A carer steers a patient lift by a handle loop behind its mast. This part joins the loop to the mast.

- Datum: the mast's vertical axis at its top end.
- At the bottom the part stands upright on that axis, in a hole made to suit it in a 5 mm steel cap plate that lies on the mast's top end, and is fixed there.
- The loop's two lower ends meet the part from left and right, 112 mm behind the axis and 130 mm above the datum. They are 22 mm steel tubes, shaped to fit.
- The carer pushes or pulls with 300 N at the loop's top bar, 298 mm above the datum.
- An emergency button lies 62 mm behind the axis, level with the mast's top. A hand needs 100 mm of clear height above it.
- The lifting boom swings up close in front. Stay within 20 mm ahead of the axis.
- 400 a year.

The stem has to rise from the mast and then run back over the emergency button. One tube with a single quarter bend does both, with no joint at the corner.

The greatest moment is just above the cap: 300 N × 293 mm = 88 N m. A 32 mm tube with a 2.3 mm wall has a section modulus of 1,490 mm³, so the stress is about 59 MPa in S235. At 16 mm ahead of the axis it keeps out of the boom's way.

The bend has a 60 mm radius on the centre line, a little under twice the diameter, so the tube goes on a mandrel. The bend ends 60 mm behind the axis, so over the button the tube is already level, and its underside is 114 mm above the mast's top.

The tube starts 4 mm below the top of the mast, so it passes right through the cap. It runs 14 mm past the loop's centre line, which is 3 mm beyond the loop's own tube, and its open end takes a plug.

The model, in FreeCAD:

```python
"""Handle stem, drawn lying flat: +x is ahead and +y is up. The datum, the mast's axis at its top end, is at x = -60, y = 700."""

import FreeCAD as App
import Part
from FreeCAD import Vector

MAST_X = -60
MAST_Z1 = 700
STEM_D, STEM_WALL, STEM_R, STEM_Z, STEM_END = 32, 2.3, 60, 830, -186


def ring(center, normal, d, bore):
    wires = [Part.Wire(Part.Circle(center, normal, size / 2).toShape()) for size in (d, bore)]
    return Part.makeFace(wires, "Part::FaceMakerBullseye")


start = Vector(MAST_X, MAST_Z1 - 4, 0)
bend_start = Vector(MAST_X, STEM_Z - STEM_R, 0)
bend_center = Vector(MAST_X - STEM_R, STEM_Z - STEM_R, 0)
bend_end = Vector(MAST_X - STEM_R, STEM_Z, 0)
end = Vector(STEM_END, STEM_Z, 0)

profile = ring(start, Vector(0, 1, 0), STEM_D, STEM_D - 2 * STEM_WALL)
bend_profile = profile.translated(bend_start - start)
end_profile = bend_profile.rotated(bend_center, Vector(0, 0, 1), 90)

upright = profile.extrude(bend_start - start)
bend = bend_profile.revolve(bend_center, Vector(0, 0, 1), 90)
arm = end_profile.extrude(end - bend_end)

result = upright.multiFuse([bend, arm]).removeSplitter()
Part.show(result)
```
